Two batteries of 14.6 kg stand on this floor in the tray of a cargo drone; 1,000 are needed a year. From the tray's centre, y rearward, it is welded onto two 10 mm bars at x = ±20 and two 30 mm rails at x = ±197, between end walls 324 mm apart. Each battery covers 176 mm across, centred at x = ±96, from y = -96 to 150, and presses with 430 N in a hard landing. Guide posts are welded on just outside that outline. Battery sockets are screwed down by M5 threads at x = ±57 and ±135, y = -120. A 5 mm cable passes at x = ±156, y = -146. Side struts pull 370 N fore and aft at x = ±204, y = 144. It gets wet.

The floor spreads the batteries' weight onto bars and rails, and ties them into one stiff panel against the struts' pull. Flat 2 mm sheet does both. 5052 welds well and resists wet, and a laser cuts outline and holes in one go.

The sheet is 424 x 324 mm, out to the rails' outer edges and tight between the walls. Four windows of 116 x 86 mm take 0.21 kg out of 0.74 kg. They lie under the batteries, whose stiff cases bridge them, and keep 17 mm from the bars' edges and 24 mm from the rails'. Their 14 mm corner radii avoid sharp notches. Solid sheet stays under the guide posts, sockets and struts.

The socket holes are 5.5 mm for screws from below. The two cable holes are 12 mm, which leaves room for grommets.

The part in CadQuery (millimetres):

```python
"""Tray floor."""

import cadquery as cq

HUB_Y = 185
BEAM_W = 40
SHEET_T = 2
TRAY_X = 212
BAY_Y = HUB_Y - BEAM_W / 2
WALL_T = 3
PACK_X = 96
PLUG_Y = -98
PLUG_BOLT = 39
CLEARANCE = {3: 3.4, 4: 4.5, 5: 5.5, 6: 6.6, 8: 9, 10: 11, 12: 13}


def across(point):
    return (-point[0], *point[1:])


INSIDE_Y = BAY_Y - WALL_T
PLUG_SCREWS = [(x + s * PLUG_BOLT, PLUG_Y - 22) for x in (PACK_X, -PACK_X) for s in (1, -1)]
FLOOR_LEAD = (156, -146)

windows = (
    cq.Workplane("XY")
    .pushPoints([(x, y) for x in (PACK_X + 4, -PACK_X - 4) for y in (-8, 94)])
    .rect(116, 86)
    .extrude(SHEET_T)
    .edges("|Z")
    .fillet(14)
)

floor = (
    cq.Workplane("XY")
    .rect(2 * TRAY_X, 2 * INSIDE_Y)
    .extrude(SHEET_T)
    .edges("|Z")
    .fillet(3)
    .cut(windows)
    .faces(">Z")
    .workplane(origin=(0, 0, 0))
    .pushPoints(PLUG_SCREWS)
    .hole(CLEARANCE[5])
    .faces(">Z")
    .workplane(origin=(0, 0, 0))
    .pushPoints([FLOOR_LEAD, across(FLOOR_LEAD)])
    .hole(12)
)

result = floor
```
